Rain and washing water must not pass between a flat battery hatch and the vehicle deck under it, on 100 vehicles a year. The hatch is 612 × 366 mm over a central opening of 560 × 314 mm; sixteen M6 screws stand on a 586 × 340 mm rectangle about the same centre, five equal spaces along and three across, and each enters a rivet nut whose head, 13 mm in diameter, holds the two sheets 1.6 mm apart. The hatch comes off whenever the battery is serviced.

The gap is set by the nuts' heads, so the gasket only has to fill it. Soft foam 2.4 mm thick, with closed cells so that water can't soak through it, is squeezed by 0.8 mm, a third of its height, which leaves some reserve where the hatch bows up between screws.

I cut it by laser as one closed ring. That wastes the middle of the sheet, but leaves no joints at the corners to leak. The ring is 26 mm wide, the whole lap between hatch and opening, with the same 8 mm corner radii.

The holes are 14 mm, so that the foam lies round the 13 mm heads and isn't pinched on top of them, where it would spoil the gap. That leaves 6 mm of foam on either side of each hole.

CAD program (build123d, mm):

```python
"""Hatch gasket, its underside at z = 0; y counts forward from the top edge of the hull's rear plate, so the ring's centre is at x = 0, y = 685."""

from build123d import *

RIVET_HEAD = (13, 1.6)
CROSS_YS = (490, 880)
GASKET_T = 2.4
COVER_Y = sum(CROSS_YS) / 2
COVER_OPENING = (560, 314)
COVER_LAP = 26
COVER = [size + 2 * COVER_LAP for size in COVER_OPENING]
COVER_SPANS = (5, 3)  # between the screws of a long and of a short edge
COVER_SCREWS = [((i / COVER_SPANS[0] - 0.5) * (COVER[0] - COVER_LAP), COVER_Y + (j / COVER_SPANS[1] - 0.5) * (COVER[1] - COVER_LAP))
                for j in range(COVER_SPANS[1] + 1) for i in range(COVER_SPANS[0] + 1) if i in (0, COVER_SPANS[0]) or j in (0, COVER_SPANS[1])]


def panel(size, y, screws=(), hole=8):
    with BuildSketch() as shape:
        with Locations((0, y)):
            RectangleRounded(*size, 8)
        if screws:
            with Locations(*screws):
                Circle(hole / 2, mode=Mode.SUBTRACT)
    return shape.sketch


with BuildPart() as gasket:
    extrude(panel(COVER, COVER_Y, COVER_SCREWS, RIVET_HEAD[0] + 1), GASKET_T)
    extrude(panel(COVER_OPENING, COVER_Y), GASKET_T, mode=Mode.SUBTRACT)

result = gasket.part
```
